Each slot of a motor's stator needs insulation between the coil and the iron.

- The slot runs through a 57 mm stack. Measured from the motor's axis, it is 6.3 mm wide at 41.7 mm radius and 9.2 mm wide at its floor at 52.5 mm, with straight sides and 1.5 mm floor corners.
- A separate wedge closes the slot's inner side. Its legs lie against the inside of this part out to 45.2 mm radius.
- The coil side has 33 mm² of copper and needs most of the slot.
- Surface path from coil to iron at the stack's ends: at least 2.5 mm.
- The winding runs hot and is rated class F, 155 °C. It is varnished, and then tested at 1,500 V.
- 720,000 a year.

The insulation has to be thin, since every tenth of a millimetre comes off the copper's room. A class F polyester laminate of 0.25 mm takes about 7 mm² of the slot's 84 mm². Plain polyester film won't do, as it is rated for only about 130 °C.

It is a flat blank, cut on a steel-rule die and folded hot into a trough that follows the floor and both sides, with 0.02 mm of play so that it slides in from the end. The corners follow the slot's, so the coil can fill them.

The trough is 63 mm long and stands 3 mm out of the stack at each end, which gives the surface path. Its legs stop at 42 mm radius, just short of the tooth tips. From there to 45.2 mm they overlap the wedge's legs by 3.2 mm, so the path round their edges is long enough too.

The model, in OpenSCAD:

```openscad
// Slot liner.

$fn = 96;

STACK_L = 57;
SLOTS = 24;
TOOTH_W = 4.6;
SLOT_IN = 41.7;
SLOT_OUT = 52.5;
SLOT_R = 1.5;
SLOT_PITCH = 360 / SLOTS;
LINER_T = 0.25;
LINER_OUT = 3;
LINER_L = STACK_L + 2 * LINER_OUT;

// Half the width of a slot at radius u, between parallel teeth.
function slot_side(u, inset = 0) =
    u * tan(SLOT_PITCH / 2) - (TOOTH_W / 2 + inset) / cos(SLOT_PITCH / 2);

LINER_GAP = 0.02;
LINER_FROM = SLOT_IN + 0.3;

// A slot's outline from radius u to its floor, inset from the walls,
// with the two floor corners rounded.
module slot_outline(u, inset) {
    side = slot_side(u, inset);
    corner_u = SLOT_OUT - SLOT_R;
    corner_v = slot_side(corner_u, SLOT_R);

    hull() {
        polygon([
            [u, -side],
            [corner_u, -corner_v],
            [corner_u, corner_v],
            [u, side]
        ]);
        for (v = [-corner_v, corner_v])
            translate([corner_u, v])
                circle(r = SLOT_R - inset);
    }
}

module liner() {
    linear_extrude(height = LINER_L, center = true)
        difference() {
            slot_outline(LINER_FROM, LINER_GAP);
            slot_outline(SLOT_IN, LINER_GAP + LINER_T);
        }
}

liner();
```
